This is the lower half of a three-pole overload relay. It houses three small contacts in series and the rockers that open them. x is from the contactor's middle, y up, z from the earthed steel plate it stands on.

- The upper half meets it at z 14.5, x 37.5 to 66.5, y -34 to 41.5. Its two 4.5 mm dowels, 14 long, enter at x 52.5, y -27 and 21. M4 screws from behind go up into it at x 59, y -27, -3 and 21; the middle one must close the relay before mounting.
- Bays are at y -15, 9 and 33. In each, a bridge 6 × 16 × 1 lies at x 42 on a spring 4.5 across and 9 long, top at z 12.7, and moves down 3.
- Contact strips 6 wide and 0.8 thick lie over the bridges, flush with z 14.5. M3 screws hold them at y 46 and -38.5, M2.5 at -3 and 21.
- Rockers 7 wide and 2.6 thick turn on 2.4 mm trunnions, 12 long, at x 48, z 14.5: 20° fork down, 10° heel down. The heel goes 3 below the trunnions' axis and ends on a radius of 8.9 round it. The upper half is recessed 1.35 deep round the trunnions, 6 × 15.6 in each bay.
- 240 V. 3,000 a year.

Everything here has to be laid in from above and stay put until the lid comes down, so all rooms open at the top face. Bakelite, compression moulded round brass inserts, insulates the contacts and gives the strips' screws metal threads.

The strips lie in a bed 0.8 deep. Under each bridge a pocket allows its 3 mm of travel, and a 4.8 mm well holds the spring. The well's floor is at z 2.7, which keeps 2.7 mm of insulation to the earthed plate.

The rockers' trunnions rest in slots 2.6 wide, cut in cheeks that stand 1.25 above the face. The slots are flared, so the rockers drop in. The pocket floors, at about z 12.1 under the fork and 10.1 under the heel, are the stops at 20° and 10°.

The closing screw's head is sunk 7.5 mm from below, so the finished relay still sits flat on its plate. Two dowel holes, 4.7 mm, line up the halves.

The model, in FreeCAD:

```python
"""Relay base."""

import FreeCAD as App
import Part
from FreeCAD import Vector
from math import cos, hypot, radians, sin, sqrt, tan

M4_FREE = 4.5
DRAFT = 0.6
SLIP = 0.1  # play of the strips in their bed, each side
WALL = 3
PHASE = 24
PHASES = (-PHASE, 0, PHASE)
SIDES = (1, -1)
SHELF_Y = 50.5
AUX_T = 1
AUX_TIP_T = 0.5
AUX_BRIDGE_HALF = 8
AUX_FITTED = 9
RELAY_X, RELAY_Y, RELAY_WING = (37.5, 66.5, 78), (-34, 38, 41.5), (36, 54)
RELAY_FLOOR = 14.5
RELAY_SCREWS, CLOSING_SCREW, CLOSING_SEAT = [(59, -27), (59, 21)], (59, -3), 7.5
DOWELS = [(52.5, y) for _, y in RELAY_SCREWS]
DOWEL_D = 4.5
DOWEL_PLAY = 0.2
TRIP_Y = 9
PLUNGER_X = 42
FINGER_X = 52.8
ROCKER_X, ROCKER_T, ROCKER_HALF, ROCKER_PLAY, HEEL, TRUNNION_D, TRUNNION_HALF = 48, 2.6, 3.5, 0.2, (6.5, 3), 2.4, 6
CHEEK_HALF, CHEEK_H = (2.7, 7.5), 1.25
TRIP_SWING = 20
OVERSWING = 10
RESET_TRAVEL = 3
BIMETAL_X = 55.8
BIMETAL_CATCH = 1
HEEL_R = hypot(BIMETAL_X + BIMETAL_CATCH - ROCKER_X, ROCKER_T / 2)
TRIP_STRIP_T = 0.8
TRIP_STRIP_HALF = 3
INLET_Y = 46
OUTLET_Y = -38.5
TRIP_LINK_SCREWS = [(PLUNGER_X, p + TRIP_Y + PHASE / 2) for p in PHASES[:2]]
TRIP_BED = RELAY_FLOOR - TRIP_STRIP_T
TRIP_BRIDGE_TOP = TRIP_BED - 2 * AUX_TIP_T
TRIP_WELL = TRIP_BRIDGE_TOP - AUX_T - AUX_FITTED
AUX_SPRING = (4.5, 0.35, 5, 12, AUX_FITTED)
INSERT_SIZES = {2.5: (3.8, 5.5, 4.8), 3: (4.2, 4, 4)}  # by thread: diameter, length, depth of the thread
INSERTS = [  # thread, mouth
    *[(3, (PLUNGER_X, y, TRIP_BED)) for y in (INLET_Y, OUTLET_Y)],
    *[(2.5, (*at, TRIP_BED)) for at in TRIP_LINK_SCREWS],
]


def span(half, middle=0):
    return middle - half, middle + half


def on_side(side, limits):
    return [side * limit for limit in limits]


def moved(limits, by):
    return [limit + by for limit in limits]


def outline(x, y, z, r=0):
    """A rectangle at height z, with corners of radius r."""
    if not r:
        corners = [Vector(x[0], y[0], z), Vector(x[1], y[0], z), Vector(x[1], y[1], z), Vector(x[0], y[1], z)]
        return Part.makePolygon(corners + corners[:1])
    centres = [(x[1] - r, y[1] - r), (x[0] + r, y[1] - r), (x[0] + r, y[0] + r), (x[1] - r, y[0] + r)]
    arcs = [Part.makeCircle(r, Vector(cx, cy, z), Vector(0, 0, 1), 90 * i, 90 * i + 90) for i, (cx, cy) in enumerate(centres)]
    edges = []
    for i, arc in enumerate(arcs):
        edges += [Part.makeLine(arcs[i - 1].Vertexes[-1].Point, arc.Vertexes[0].Point), arc]
    return Part.Wire(edges)


def block(x, y, z, draft=0, r=0):
    """A rectangular pad or pocket between the given limits, narrowing from z[0] to z[1] by the draft."""
    x, y = sorted(x), sorted(y)
    height = abs(z[1] - z[0])
    if not draft:
        return Part.makeBox(x[1] - x[0], y[1] - y[0], height, Vector(x[0], y[0], min(z)))
    inset = height * tan(radians(draft))
    end = outline((x[0] + inset, x[1] - inset), (y[0] + inset, y[1] - inset), z[1], r - inset if r else 0)
    return Part.makeLoft([outline(x, y, z[0], r), end], True, True)


def pocket(x, y, z, r=0):
    return block(x, y, z, DRAFT, r)


def holes(places, d, z, draft=0):
    """Round holes of diameter d at z[0]."""
    height, along = abs(z[1] - z[0]), Vector(0, 0, z[1] - z[0])
    if draft:
        end = d / 2 - height * tan(radians(draft))
        return [Part.makeCone(d / 2, end, height, Vector(x, y, z[0]), along) for x, y in places]
    return [Part.makeCylinder(d / 2, height, Vector(x, y, z[0]), along) for x, y in places]


def cored(places, d, z):
    """Moulded holes that open at z[0] and narrow to d at z[1]."""
    return holes(places, d, z[::-1], -DRAFT)


def insert_body(thread, at):
    """The outside of an insert, with the groove that anchors it."""
    outer, length = INSERT_SIZES[thread][:2]
    x, y, mouth = at
    body = []
    for d, z in ((outer, (0, 2.5 - length)), (outer - 0.5, (2.5 - length, 1.3 - length)), (outer, (1.3 - length, -length))):
        body += holes([(x, y)], d, moved(z, mouth))
    return body


def cheeks(y):
    """Two cheeks for the trunnions of a rocker."""
    return [block(span(CHEEK_HALF[0], ROCKER_X), moved(on_side(s, (ROCKER_HALF + ROCKER_PLAY, CHEEK_HALF[1])), y), (RELAY_FLOOR, RELAY_FLOOR + CHEEK_H))
            for s in SIDES]


def trunnion_seats(y):
    """Flared slots, deeper than a trunnion. A trip spring and a bimetal in the upper half both press the rocker into them; that half only roofs them over."""
    wide, long, top = TRUNNION_D + ROCKER_PLAY, TRUNNION_HALF + ROCKER_PLAY, RELAY_FLOOR + CHEEK_H
    x, start = span(wide / 2, ROCKER_X), y - long
    left, right = [Vector(limit, start, RELAY_FLOOR) for limit in x]
    bottom = Vector(ROCKER_X, start, RELAY_FLOOR - wide / 2)
    sides = Part.makePolygon([right, Vector(x[1], start, top), Vector(x[0], start, top), left])
    profile = Part.Wire([Part.Arc(left, bottom, right).toShape(), *sides.Edges])
    slot = Part.Face(profile).extrude(Vector(0, 2 * long, 0))
    return [slot, block(x, span(long, y), (top - 0.6, top), -25)]


top, edge = RELAY_FLOOR, TRIP_STRIP_HALF + 0.25
fork_stop = top - ROCKER_T / 2 / cos(radians(TRIP_SWING)) - (ROCKER_X - PLUNGER_X - edge) * tan(radians(TRIP_SWING))
heel_stop = top - HEEL[1] * cos(radians(OVERSWING)) - sqrt(HEEL_R ** 2 - HEEL[1] ** 2) * sin(radians(OVERSWING))

part = block((RELAY_WING[0], RELAY_X[1]), RELAY_Y[::2], (0, top), DRAFT)
part = part.fuse(block(RELAY_WING, span(SHELF_Y), (0, top), DRAFT)).removeSplitter()
for p in PHASES:
    for cheek in cheeks(p + TRIP_Y):
        part = part.fuse(cheek)

# Bed of the strips, rooms for bridge, spring and rocker, and coring
cuts = [block(span(TRIP_STRIP_HALF + SLIP, PLUNGER_X), span(SHELF_Y), (TRIP_BED, top))]
for y in (p + TRIP_Y for p in PHASES):
    cuts.append(pocket(span(edge, PLUNGER_X), span(AUX_BRIDGE_HALF + 0.2, y), (top, TRIP_BRIDGE_TOP - AUX_T - RESET_TRAVEL)))
    cuts += cored([(PLUNGER_X, y)], AUX_SPRING[0] + 0.3, (top, TRIP_WELL))
    for start, stop in ((PLUNGER_X, fork_stop), (FINGER_X, heel_stop)):
        cuts.append(pocket((start, BIMETAL_X + 3), span(ROCKER_HALF + ROCKER_PLAY, y), (top, stop)))
    cuts.append(pocket((PLUNGER_X + 6, RELAY_X[1] - 3), span(5.5, y), (0, heel_stop - WALL), r=1.5))
    cuts += trunnion_seats(y)
for thread, at in INSERTS:
    cuts += insert_body(thread, at)
cuts += cored(RELAY_SCREWS, M4_FREE, (top, 0))
cuts += cored([CLOSING_SCREW], M4_FREE, (top, CLOSING_SEAT))
cuts += cored([CLOSING_SCREW], 8, (0, CLOSING_SEAT))
cuts += holes(DOWELS, DOWEL_D + DOWEL_PLAY, (top, 0), DRAFT)
for cut in cuts:
    part = part.cut(cut)

result = part.removeSplitter()
Part.show(result)
```
